- Outer shell of a toy robot's right shin and knee, glossy, with armour styling.
- Datum: w outward from the leg's middle plane, where it meets the inner shell; y backward; z up from the floor.
- Inner shell: 2.6 × 8 screws come through it at (y, z) = (-21, 112), (-16, 46.5) and (27, 79), and reach 4.8 mm past the seam. It has sockets of 4.76 mm, 1.2 deep, there, and 2.54 mm bores at (-6, 100.2) and (14, 100.2).
- Thigh: its lower end enters from above to z = 93, y -12 to 20, w up to 10.7, with 3.45 mm holes at (-6, 100.2) and (14, 100.2). The knee is rigid.
- Ankle pin: 3 mm, 50 long, centred on the middle plane at (8, 30), carried at both ends.
- The foot, 37 mm wide at the pin, rocks 6° each way.
- Levelling link: 3.2 mm thick and 7.4 mm wide, it runs down inside the leg on the middle plane. It passes the thigh's holes between them, at y -0.2 to 7.2, and moves 1.6 mm each way, up and down.
- Load: 50 N sideways at the floor, so 1.5 N m tilts the pin.
- 100,000 a year.

I mould this shell in ABS for its gloss and toughness, with 1.9 mm walls, and pull it straight outward. Every boss, post and seat lies along that pull, so there are no slides. The cuff's hollow follows its sloping top and leaves about 2 mm. A lower, plainer hollow would leave up to about 3.7 mm in front of and behind the shin, which would sink visibly in the gloss. For the same reason only a 1.2 mm rib ties the lower front boss to that top. The ankle's disc would sink too if the pin's seat were solid behind its hole, for 6.4 mm. A 3.5 mm hole from outside, down to w = 27.2, cores it and leaves 1.9 mm behind the pin.

The knee must not bend. Two posts, 3 mm thick at the seam, pass through the thigh's holes and end in 2.4 mm pins that enter the inner shell. Set 20 mm apart, they lock the thigh between both shells without a screw of their own. Ribs beside them back up the thigh's side, and a window at the top lets it in.

Three cored bosses take the screws, each with a 4.6 mm spigot that aligns the seam.

The ankle seat is a blind hole from w = 19.4 to 25.3, so it traps the pin's end and leaves the foot free beside it. The pin fills 5.6 mm of it. The tilting load is 1500/44.4 = 34 N a seat, or 34/(3 × 5.6) = 2 MPa. Below it the cuff is open, so that the foot can rock.

The part in build123d (millimetres):

```python
"""Right shin outer."""

import functools
import math
from collections import namedtuple
from build123d import *

WALL = 1.9
DRAFT, LEAN, RIB_DRAFT = 1.5, 2.5, 0.6  # degrees: end faces, side walls, ribs and bosses
PILOT_D = 2.15
CLEAR_D = 2.9
BOSS_D = 5.0
WELL_D = 5.5
WELL_WALL = 1.3
SPIGOT_D, SPIGOT_H, WELL_FLOOR = 4.6, 1.2, 3.2
DOWEL_D, DOWEL_H = 2.4, 2.5  # moulded locating pins
ANKLE = (8, 30)
ROD_D = 3
SHIN_SCREWS, SHIN_KEYS = [(-21, 112), (-16, 46.5), (27, 79)], [(-6, 100.2), (14, 100.2)]
FRONT, BACK, LEFT, RIGHT, UP, DOWN = (Vector(v) for v in ((0, -1, 0), (0, 1, 0), (1, 0, 0), (-1, 0, 0), (0, 0, 1), (0, 0, -1)))
Half = namedtuple("Half", "way skin room openings pegs base", defaults=((), (), 0))  # outer body, its hollow, holes from within, pins past the parting


def tan(degrees):
    return math.tan(math.radians(degrees))


def polar(centre, radius, degrees):
    return centre[0] + radius * math.cos(math.radians(degrees)), centre[1] + radius * math.sin(math.radians(degrees))


def spot(way, u, v, w):
    return Vector(way.X * w, u, v) if way.X else Vector(u, way.Y * w, v) if way.Y else Vector(u, v, way.Z * w)


def both(side, centre=0):
    """A symmetric outline from its one side."""
    return [(centre + u, v) for u, v in side] + [(centre - u, v) for u, v in side[::-1] if u]


def oblong(u0, u1, v0, v1):
    return [(u0, v0), (u1, v0), (u1, v1), (u0, v1)]


def stroke(a, b, width):
    way = math.degrees(math.atan2(b[1] - a[1], b[0] - a[0]))
    return [polar(p, width / 2, way + turn) for p, turn in ((a, -90), (b, -90), (b, 90), (a, 90))]


def slope(w, u=0, per_u=0, v=0, per_v=0):
    """A slanted level: w at (u, v)."""
    return lambda a, b: w + (a - u) * per_u + (b - v) * per_v


def inset(outline, by):
    sense = math.copysign(1, sum(a[0] * b[1] - a[1] * b[0] for a, b in zip(outline, outline[1:] + outline[:1])))
    normals = [(sense * (a[1] - b[1]) / math.dist(a, b), sense * (b[0] - a[0]) / math.dist(a, b)) for a, b in zip(outline, outline[1:] + outline[:1])]
    return [tuple(p[k] + by * (m[k] + n[k]) / (1 + m[0] * n[0] + m[1] * n[1]) for k in (0, 1)) for p, m, n in zip(outline, normals[-1:] + normals, normals)]


def blends(lengths, radii):
    """A polygon as straights and rounded corners; each point is (side, share of that side)."""
    count, shares, out = len(lengths), [], []
    for k, length in enumerate(lengths):
        a, b = (min(r / length, 1) for r in (radii[k], radii[(k + 1) % len(radii)]))
        shares.append((a / (a + b),) * 2 if a + b > 0.85 else (a, 1 - b))
    for k, (a, b) in enumerate(shares):
        if radii[k]:
            out.append([((k - 1) % count, shares[k - 1][1]), (k, 0), (k, a)])
        if b > a:
            out.append([(k, a), (k, b)])
    return out


def hull(net, across, along, seam=False):
    """The solid round a cage of rows of points, its corners blended; with seam, the rows are open toward a flat parting."""
    count = len(net[0])
    columns = (0, count - 1) if seam else range(count)
    us = blends([sum((row[(j + 1) % count] - row[j]).length for row in net) / len(net) for j in range(count - seam)], across)
    vs = blends([sum((b[j] - a[j]).length for j in columns) / len(columns) for a, b in zip(net, net[1:])], along)

    @functools.cache
    def at(v, u):
        a, b = (row[u[0]] * (1 - u[1]) + row[(u[0] + 1) % count] * u[1] for row in net[v[0]:v[0] + 2])
        return a * (1 - v[1]) + b * v[1]

    def edge(points):
        return Edge.make_line(*points) if len(points) == 2 else Edge.make_bezier(*points)

    faces = []
    for sv in vs:
        for su in us:
            p = [[at(v, u) for u in su] for v in sv]
            flat = len(su) == len(sv) == 2 and abs((p[0][1] - p[0][0]).cross(p[1][0] - p[0][0]).normalized().dot(p[1][1] - p[0][0])) < 1e-8
            faces.append(Face(Wire.make_polygon(p[0] + p[1][::-1])) if flat else Face.make_bezier_surface(p))
    ends = [[edge([at(v, us[0][0]), at(v, us[-1][-1])])] if seam else [] for v in (vs[0][0], vs[-1][-1])]
    faces += [Face(Wire([edge([at(v, u) for u in su]) for su in us] + end)) for v, end in zip((vs[0][0], vs[-1][-1]), ends)]
    if seam:
        faces.append(Face(Wire([edge([at(v, u) for v in sv]) for u in (us[0][0], us[-1][-1]) for sv in vs] + ends[0] + ends[1])))
    return Solid(Shell(faces))


def hollowed(rows, wall):
    """The rows of the room inside a body."""
    curves = [[(r[0], sign * r[k]) for r in rows] for k, sign in ((1, -1), (2, 1), (3, 1))]

    def reach(curve, v):
        v = min(max(v, curve[0][0]), curve[-1][0])
        return next(a[1] + (b[1] - a[1]) * (v - a[0]) / (b[0] - a[0]) for a, b in zip(curve, curve[1:]) if v <= b[0])

    out = []
    for k, r in enumerate(rows):
        if 0 < k < len(rows) - 1:
            angles = [[math.atan2(c[i + 1][1] - c[i][1], c[i + 1][0] - c[i][0]) for i in (k - 1, k)] for c in curves]
            v = r[0] + max((wall * math.sin((a + b) / 2) / math.cos((a - b) / 2) for a, b in angles), key=abs)
            if not out[-1][0] + 0.3 < v < rows[-1][0] - wall - 0.3:
                continue
        else:
            v = r[0] + (-wall if k else wall)
        u0, u1, depth = (min(reach(c, v + wall * math.sin(t / 8)) - wall * math.cos(t / 8) for t in range(-12, 13)) for c in curves)
        cuts = [tuple(max(min(c - wall / 2, most), 0.4) for c in pair) for pair, most in ((r[4], (u0 + u1) * 0.9 - min(r[4]) * 0.9 if r[4][0] != r[4][1] else (u0 + u1) * 0.45), (r[5], depth * 0.85))]
        out.append((v, -u0, u1, depth, *cuts, r[6]))
    return out


def swell(way, rows, corners=(2, 2), wall=0, ends=(DRAFT, DRAFT)):
    """Half a body through rows (v, u0, u1, depth, corner cut across, corner cut in depth, blend); a cut may be a pair. With wall: the room inside."""
    rows = [(*r[:4], *(c if isinstance(c, tuple) else (c, c) for c in r[4:6]), r[6] if len(r) > 6 else 0) for r in rows]
    rows, net = hollowed(rows, wall) if wall else rows, []
    for k, (v, u0, u1, depth, cu, cw, _) in enumerate(rows):
        rise = tan(ends[0]) if k == 0 else -tan(ends[1]) if k == len(rows) - 1 else 0
        side = [(depth - c) * tan(LEAN) for c in cw]
        line = [(u0, -1 if wall else 0), (u0 + side[0], depth - cw[0]), (u0 + side[0] + cu[0], depth), (u1 - side[1] - cu[1], depth), (u1 - side[1], depth - cw[1]), (u1, -1 if wall else 0)]
        if line[3][0] - line[2][0] < 0.4:
            squeeze = (line[4][0] - line[1][0] - 0.4) / sum(cu)
            line[2:4] = (line[1][0] + cu[0] * squeeze, depth), (line[4][0] - cu[1] * squeeze, depth)
        net.append([spot(way, u, v + rise * w, w) for u, w in line])
    return hull(net, [0, *corners, *corners[::-1], 0], [0, *(r[6] for r in rows[1:-1]), 0], seam=True)


def stack(way, levels, corner=0, edge=0, wall=0, draft=DRAFT):
    """A body through levels (w, outline, blend) along the pull; a number for an outline sets the last one in by so much. With wall: the room inside."""
    net, blend, drop = [], [], 0
    for k, (w, shape, *r) in enumerate(levels):
        outline = shape if isinstance(shape, list) else inset(outline, shape)
        level = w if callable(w) else slope(w)
        height = sum(level(*p) for p in outline) / len(outline)
        foot = height if k == 0 else foot
        drop = 0 if not wall else wall if k else 1
        points = inset(outline, 0.9 * wall + (height - foot) * tan(draft))
        net.append([spot(way, *p, level(*p) - drop) for p in points])
        blend.append(r[0] if r else 0)
    if edge and not wall:
        net.append([spot(way, *p, level(*p)) for p in inset(points, edge)])
        blend[-1:] = edge * 1.5, 0
    return hull(net, list(corner) if isinstance(corner, (list, tuple)) else [corner] * len(outline), blend)


def slab(way, outline, w0, w1, corner=0, edge=0, draft=DRAFT):
    return stack(way, [(w0, outline), (w1, 0)], corner, edge, draft=draft)


def rib(way, u0, u1, v0, v1, w0=-2, w1=40):
    """A rib that stands on the inside of a shell and ends at w0."""
    return slab(way, oblong(u0, u1, v0, v1), w0, w1, draft=-RIB_DRAFT)


def post(way, at, d, w0, w1, draft=0):
    """A round along the pull, of diameter d at w0; it narrows toward w1 by the draft."""
    plane = Plane(spot(way, *at, w0), z_dir=way * math.copysign(1, w1 - w0))
    return Solid.make_cone(d / 2, d / 2 - abs(w1 - w0) * tan(draft), abs(w1 - w0), plane) if draft else Solid.make_cylinder(d / 2, abs(w1 - w0), plane)


def turned(way, at, profile):
    """A round along the pull from its profile of (radius, w)."""
    face = Face(Wire.make_polygon([spot(way, at[0] + r, at[1], w) for r, w in profile]))
    return Solid.revolve(face, 360, Axis(spot(way, *at, 0), way))


def stud(way, at, d, w0, w1, edge=0.6):
    """A button with a rounded edge."""
    r, point = d / 2, lambda a, w: spot(way, at[0] + a, at[1], w)
    line = Wire.make_polygon([point(r - edge, w1), point(0, w1), point(0, w0), point(r + (w1 - w0) * tan(DRAFT), w0), point(r, w1 - edge)], close=False)
    arc = Edge.make_three_point_arc(point(r, w1 - edge), point(r - 0.3 * edge, w1 - 0.3 * edge), point(r - edge, w1))
    return Solid.revolve(Face(Wire([*line.edges(), arc])), 360, Axis(point(0, 0), way))


def raised(body, way, outlines, height, w0, corner=0.6):
    """Plates that follow the body's skin."""
    lifted = body.translate(way * height)
    return [s for o in outlines for s in (slab(way, o, w0, 70, corner, draft=0) & lifted).solids()]


def bosses(way, places, pilot=PILOT_D):
    """Screw bosses, cored down to the wall."""
    return [turned(way, p, [(pilot / 2 + 0.03, -2), (BOSS_D / 2, -2), (BOSS_D / 2 + 0.43, 40), (pilot / 2 - 0.4, 40)]) for p in places]


def web(way, at, towards, width, reach=7):
    """Fills the slit between a boss and the wall beside it."""
    return slab(way, stroke(polar(at, 1.4, towards), polar(at, reach, towards), width), -2, 30, draft=-RIB_DRAFT)


def spigots(way, places, pilot=PILOT_D):
    return [turned(way, p, [(pilot / 2 + 0.04, 0.5), (pilot / 2 + 0.06, -SPIGOT_H), (SPIGOT_D / 2 - 0.25, -SPIGOT_H), (SPIGOT_D / 2, 0.25 - SPIGOT_H), (SPIGOT_D / 2, 0.5)]) for p in places]


def wells(way, places, floor=WELL_FLOOR):
    return [post(way, p, WELL_D, floor, 45, -RIB_DRAFT) for p in places]


def well_walls(way, places):
    return [post(way, p, WELL_D + 2 * WELL_WALL, -2, 45, -RIB_DRAFT) for p in places]


def screw_holes(way, places, floor=WELL_FLOOR, clear=CLEAR_D):
    """A socket for the spigot, and the hole for the shank."""
    r = SPIGOT_D / 2 + 0.08
    return [turned(way, p, [(0, -0.5), (r, -0.5), (r, SPIGOT_H), (clear / 2, SPIGOT_H), (clear / 2, floor + 0.2), (0, floor + 0.2)]) for p in places]


def dowel_posts(way, places, bored):
    return [turned(way, p, [(DOWEL_D / 2 + 0.09, -2), (2.3, -2), (2.7, 36), (DOWEL_D / 2 - 0.3, 36)]) if bored else post(way, p, DOWEL_D + 0.6, -2, 36, -RIB_DRAFT) for p in places]


def dowels(way, places):
    return [turned(way, p, [(0, 0.5), (0, -DOWEL_H), (DOWEL_D / 2 - 0.3, -DOWEL_H), (DOWEL_D / 2, 0.3 - DOWEL_H), (DOWEL_D / 2, 0.5)]) for p in places]


def cut(shapes):
    add(shapes, mode=Mode.SUBTRACT)


@functools.cache
def moulded(form, *args):
    """The piece from its outer body, hollow, openings and pins."""
    half = form(*args)
    with BuildPart() as piece:
        add(half.skin)
        cut([*half.room.solids(), *half.openings])
        if half.pegs:
            add(list(half.pegs))
    return piece.part.clean()


def on_seam(body, out, outlines, height, w0):
    """Plates on the front or back of a leg shell, which run across its parting."""
    return [s for o in outlines for s in (slab(out, o, w0, 60, 0.8, draft=0) & body.translate(out * height)).solids()]


SHIN = [(45, -12.5, 30, 18, (10, 4), (9, 4)), (66, -15.5, 31, 17.5, (11, 4), (9.5, 4)), (86, -19.3, 29, 17.8, (11, 4), (9.8, 4)), (99, -20, 26.5, 17.8, (10, 4), (9.8, 4))]
CALF = [(63.5, 2, 32, 16.2, 2, 2), (70, -0.5, 38, 24.2, (6, 5), (7, 5), 0.8), (74, -1, 38.5, 25.9, (6, 5), (8, 6), 0.8), (87, -1, 39, 25.9, (6, 5), (8, 6), 0.8), (95.5, -2, 29, 20, (4, 3), (4, 3))]
KNEE_BAND = [(93.5, -20, 27.5, 20.5, (6, 3), (6, 3)), (96, -21, 28.5, 22.8, (7, 4), (7, 4), 1), (103.5, -20, 27.5, 22.8, (7, 4), (7, 4), 1.5), (106.5, -17, 25, 18.5, (4, 3), (4, 3))]
KNEE_PLATE = [(85.5, -22.3, -13, 5.5, (0.8, 1), (2, 1)), (91, -25, -11, 14.5, (4, 2), (9, 2), 0.8), (100, -28.5, -10, 20.8, (7, 3), (13, 2), 3), (107, -30, -13.2, 20.5, (6.5, 2), (13, 2), 4),
              (118.5, -28.6, -15, 16.8, (5, 1.5), (9, 1.5)), (119.5, -28, -15.5, 14.5, (4, 1.5), (7, 1.5)), (129.5, -24.8, -17.5, 9.5, (2, 1), (4, 1))]
CUFF = [(0, [(-28, 43.8), (-27.5, 49.5), (-13, 54), (29, 54), (41, 40), (39.5, 35), (15, 23), (2, 23)]), (16.5, [(-27, 43.9), (-26.3, 48.5), (-12, 52.5), (28, 52.5), (40.3, 40), (39, 35.2), (15, 23.2), (2, 23.2)], 2),
        (27.3, [(-12, 34), (-10, 40), (2, 43), (23, 43), (34.5, 38.5), (34, 34.5), (15, 24), (2, 24)])]
CUFF_WAY = [(-1, [(-26, 15), (-25.7, 48.1), (-12.7, 52.1), (28.2, 52.1), (38.3, 40.2), (38.5, 15)]), (15.3, [(-25, 15), (-24.6, 46.9), (-11.8, 50.4), (27.2, 50.4), (37.9, 39.4), (38.1, 15)], 2),
            (25.2, [(-10.5, 15), (-9.5, 39.1), (1.3, 41.9), (23, 41.9), (33, 37.2), (33.2, 15)])]  # follows the cuff's sloping top, about 2 inside it
ANKLE_BOSS_D, ANKLE_BOSS, ANKLE_PIN = 17, {LEFT: 32.3, RIGHT: 29.5}, 50


@functools.cache
def shin_half(way):
    way = Vector(way)
    outer, boss = way == LEFT, ANKLE_BOSS[way]
    forms = [(SHIN, (3, 2)), (CALF, (1.2, 1.2)), (KNEE_BAND, (2, 2)), (KNEE_PLATE, (1.2, 4))]
    column, calf, _, knee = bodies = [swell(way, rows, corners) for rows, corners in forms]
    with BuildPart() as skin:
        add([*bodies, cuff := stack(way, CUFF, 2, 1), stud(way, ANKLE, ANKLE_BOSS_D, 22, boss, 1),
             slab(way, [(26, 60), (35, 60.8), (41, 70), (41, 81), (26, 83)], 0, 7.5, 1.5, 0.8), roll := slab(way, [(25, 47), (35, 49.5), (39.3, 56), (37, 63), (25, 63)], 0, 6, [0, 3, 4, 3, 0], 1)])  # with tendon and its roll
        add(on_seam(roll, BACK, [oblong(-4.4, 4.4, z - 0.7, z + 0.7) for z in (52.5, 55.5, 58.5)], 0.7, 33))  # its ribs
        add(on_seam(knee, FRONT, [both([(0, 96.4), (7, 96.6), (15, 104), (14.5, 110), (11, 117.4), (0, 117.6)])], 0.6, 19))  # field of the knee plate
        add(on_seam(knee, FRONT, [both([(6, 103), (9.5, 107), (6.5, 111.5)])], 1.2, 15) + on_seam(column, FRONT, [oblong(-5, 5, 53, 86.5)], 0.7, 5)
            + on_seam(knee, FRONT, [oblong(-4.3, 4.3, z - 0.6, z + 0.6) for z in (87.5, 90, 92.5, 95, 122, 124.5, 127)], 0.6, 15) + on_seam(cuff, FRONT, [oblong(-2.5, 2.5, 45, 52)], 0.6, 14))  # badge, ridge, ribs
        add(raised(column, way, [[(-15, 71), (-10.5, 71), (-12.6, 84), (-17.3, 84)], [(-12.3, 55.5), (-8, 55.5), (-10.2, 69.5), (-14.6, 69.5)]], 0.8, 3)
            + raised(calf, way, [oblong(0.8, 4.6, z - 0.6, z + 0.6) for z in (74, 76.5, 79, 81.5, 84, 86.5)], 0.9, 12, 0))  # side plates, louvres
        if outer:
            add(stud(way, (-9, 37.5), 3.5, 24, 27.9, 0.8))
        cut([turned(way, ANKLE, [(1.5, boss + 1.5), (1.7, boss - 0.6), (5.8, boss - 0.6), (6.2, boss + 1.5)]), *([post(way, ANKLE, 3.5, ANKLE_PIN / 2 + 0.3 + WALL, boss + 1, -RIB_DRAFT)] if outer else wells(way, SHIN_SCREWS))])  # with the hole that cores the pin's seat
    with BuildPart() as room:  # the hollow, with its ribs and bosses
        add([*[swell(way, rows, corners, WALL) for rows, corners in forms], stack(way, CUFF_WAY, 2, draft=0.6), post(way, ANKLE, 13.4, 20, boss - 2.4, DRAFT), slab(way, [(25, 62.5), (34, 62.7), (39.1, 70.6), (39.1, 79.3), (25, 80.5)], -1, 5.6, 1.5), slab(way, [(24, 45), (33.8, 51), (37.2, 56.3), (34, 65), (24, 65)], -1, 4.2, 2)])
        cut([*(bosses if outer else well_walls)(way, SHIN_SCREWS), *dowel_posts(way, SHIN_KEYS, not outer),
             *[rib(way, y - 0.6, y + 0.6, *span, slope(10.55, v=93, per_v=0.033)) for y, z in SHIN_KEYS for span in ([(92, 107)] if outer else [(92, z - 1.8), (z + 1.8, 107)])],  # the posts' gussets
             web(way, SHIN_SCREWS[1], 108, 1.2) if outer else web(way, SHIN_SCREWS[0], 15, 5.5, 8), turned(way, ANKLE, [(ROD_D / 2 + 0.1, 19.4), (3, 19.4), (3.2, 32), (0, 32), (0, ANKLE_PIN / 2 + 0.3), (ROD_D / 2 + 0.01, ANKLE_PIN / 2 + 0.3)])])
    openings = [slab(way, oblong(-13, 21.9, 103, 108.5), -1, 10.95, draft=3)]
    if outer:
        return Half(way, skin.part, room.part, openings, spigots(way, SHIN_SCREWS) + dowels(way, SHIN_KEYS))
    return Half(way, skin.part, room.part, openings + screw_holes(way, SHIN_SCREWS))


def make_left_shin_outer():
    return moulded(shin_half, LEFT)


left = make_left_shin_outer()

with BuildPart() as right:
    add(left, clean=False)
    mirror(about=Plane.YZ, mode=Mode.REPLACE)

result = right.part
```
